Background: drawer and stage axes run on miniature profile rails. A block on each carriage links it to the drive nut and to the load. Three per instrument, 600 a year.

Heights are above the rail's bed; x runs along the rail from the carriage's centre.

- Carriage: top at 16, 59 mm long, four M3 threads 4 deep on a 25 mm square. Its ends must be the first thing to touch the end stops.
- Drive nut: axis at height 28, body 12.5 mm across and 25 long, flange 24 mm across and 3.5 thick, four 3.5 mm holes on an 18 mm circle. Two M3 screws with 3 mm heads hold it.
- Load plate: underside at height 40, M4 screws at x ±17, y ±19.
- Cable arm on one side, y -25: two M4 screws at x ±6, height 28.
- Worst load: 70 N pulling straight away from the bed, 160 mm along the rail and 60 mm to the side.

The block fills the space between carriage and load plate, heights 16 to 40. Those 24 mm are exactly the nut's flange. It is milled from 6061 bar and anodised.

Length follows from the stops. Half the block, the flange and the screw heads come to 22 + 3.5 + 3 = 28.5 mm, and the carriage ends at 29.5 mm. So 44 mm lets the carriage touch first.

A 13 mm bore takes the nut's body. Its two M3 threads are turned 45 degrees: that leaves about 2 mm to the carriage screws' counterbores and 4.1 mm under the top face. Straight up, only 1.5 mm would remain above the thread.

The carriage screws sit in 6 mm counterbores, 7 mm deep, so M3 x 20 reaches 3 mm into the carriage and stops short of the thread's end. The load tips the block with 11.2 N·m along the rail and 4.2 N·m sideways. With its direct share, the worst carriage screw takes 224 + 84 + 18 = 326 N. Width is 50 mm, which leaves 4 mm of metal outside the outer M4 threads.

CAD program (FreeCAD, mm):

```python
"""Saddle."""

import math

import FreeCAD as App
import Part
from FreeCAD import Vector

CARRIAGE_H = 16
CARRIAGE_PITCH = 25
SCREW_H, SADDLE_TOP, SADDLE_L, SADDLE_W, SADDLE_SINK = 28, 40, 44, 50, 7
SADDLE_PITCH = (34, 38)
SPRUNG_NUT_BORE = 13
SPRUNG_NUT_PITCH = 18
THREAD_L = 9.5  # the blind M4 thread
ARM_PITCH = 12
THREAD_PITCH = {3: 0.5, 4: 0.7}  # metric coarse
UP = Vector(0, 0, 1)
RIGHT = Vector(1, 0, 0)
FRONT = Vector(0, -1, 0)
SIDES = (-1, 1)


def facing(at, z):
    return App.Placement(at, App.Rotation(UP, z))


def grid(across, along, z):
    return [facing(Vector(sx * across / 2, sy * along / 2, z), UP) for sx in SIDES for sy in SIDES]


def rod(d, start, end):
    return Part.makeCylinder(d / 2, end - start, Vector(0, 0, start))


def tapped(d, depth):
    """A blind thread with its core hole, down from z = 0."""
    core = rod(round(d - THREAD_PITCH[d], 1), -depth - 2 * THREAD_PITCH[d], 0)
    return rod(d, -depth, 0).fuse(core)


def sunk(hole, head, grip, depth=10):
    """A counterbored hole whose screw head bears on z = 0."""
    return rod(hole, -grip, 0).fuse(rod(head, 0, depth))


def each(places, shape):
    return [shape.transformed(place.toMatrix()) for place in places]


# the nut's screws lie on a line at 45 degrees across the spindle
nut_offset = SPRUNG_NUT_PITCH / 2 * math.sin(math.radians(45))
nut_screws = [facing(Vector(SADDLE_L / 2, -s * nut_offset, SCREW_H + s * nut_offset), RIGHT) for s in SIDES]
arm_screws = [facing(Vector(s * ARM_PITCH / 2, -SADDLE_W / 2, SCREW_H), FRONT) for s in SIDES]
threads = grid(*SADDLE_PITCH, SADDLE_TOP) + arm_screws

block = Part.makeBox(SADDLE_L, SADDLE_W, SADDLE_TOP - CARRIAGE_H, Vector(-SADDLE_L / 2, -SADDLE_W / 2, CARRIAGE_H))
bore = Part.makeCylinder(SPRUNG_NUT_BORE / 2, SADDLE_L + 2, Vector(-SADDLE_L / 2 - 1, 0, SCREW_H), RIGHT)

holes = each(grid(CARRIAGE_PITCH, CARRIAGE_PITCH, SADDLE_TOP - SADDLE_SINK), sunk(3.4, 6, SADDLE_TOP))
holes += [bore]
holes += each(nut_screws, tapped(3, 7.5)) + each(threads, tapped(4, THREAD_L))

result = block.cut(holes).removeSplitter()
Part.show(result)
```
